- Carries the sliding block of a robot's end stop, which a dog on the turning column pushes from side to side.
- Datum: the middle between two cast-iron walls. Their inner faces are at ±144 mm and their outer faces at ±165 mm. Both have reamed 36 mm holes in line.
- Block: 36 mm bore, 36 mm wide. It slides by hand force over ±70 mm, every time the robot passes half a turn.
- An aluminium crush sleeve, 36.1 mm in its narrowest bore, sits against each wall.
- The guide goes in from one side, through wall, sleeves and block, and must then stay put.
- Crash, once: 212 kN along the guide, applied to the block 38 mm off the guide's axis. The sleeve folds and takes the thrust. The stop's parts are then replaced.
- Indoors, dusty, no lubrication planned. 1,500 a year.

A plain rod does this job, if one end grips and the rest slides. I take 42CrMo4 bar, face and chamfer it, harden it to 40 HRC and grind it in two steps. The last 18 mm to enter are 36.05 mm and press into the 21 mm wall. The other 310 mm are 35.92 mm, so they pass the first wall, sleeves and block freely and give the block 0.08 mm of play. At 330 mm long the rod ends flush with both outer faces, with no screw or ring to come loose.

Between the two steps a ground lead, 2 mm long, rises from 35.92 to 36.05 mm. A square shoulder there, 0.065 mm high, would scrape iron out of the hole as it enters. The lead leaves 18 mm to grip.

The crash is the hard case. The offset push makes 212 × 0.038 = 8.1 kN m. If the rod alone took that, its modulus of 4,580 mm³ would give about 1,760 MPa, more than the steel can bear. The sleeve's rim takes part of the moment, but the rod may still bend. I accept that in a part that is changed after a crash, and a crash trial has to confirm it.

CAD program (CadQuery, mm):

```python
"""Stop guide. It lies along z: z = 0 is the outer face of the wall that grips it, and the middle between the walls is at z = 165."""

import cadquery as cq

EDGE = 0.5  # chamfer of a turned edge
TOWER = (-385, -215, 165, 312)  # rear x, front x, half width, top
STOP_ROD_D = 36
PRESS_LEAD = 2  # length of the ground taper that leads the pressed step into its hole
# Each step is (diameter, the z at which it ends)
STOP_GUIDE = ((STOP_ROD_D + 0.05, 20), (STOP_ROD_D - 0.08, 2 * TOWER[2]))  # the first step enters last and is pressed in

(press, end), (slide, top) = STOP_GUIDE

result = (
    cq.Workplane("XZ")
    .polyline([
        (0, 0),
        (press / 2 - EDGE, 0),
        (press / 2, EDGE),
        (press / 2, end - PRESS_LEAD),
        (slide / 2, end),  # a square shoulder would scrape the hole
        (slide / 2, top - EDGE),
        (slide / 2 - EDGE, top),
        (0, top),
    ])
    .close()
    .revolve(360, (0, 0, 0), (0, 1, 0))
)
```
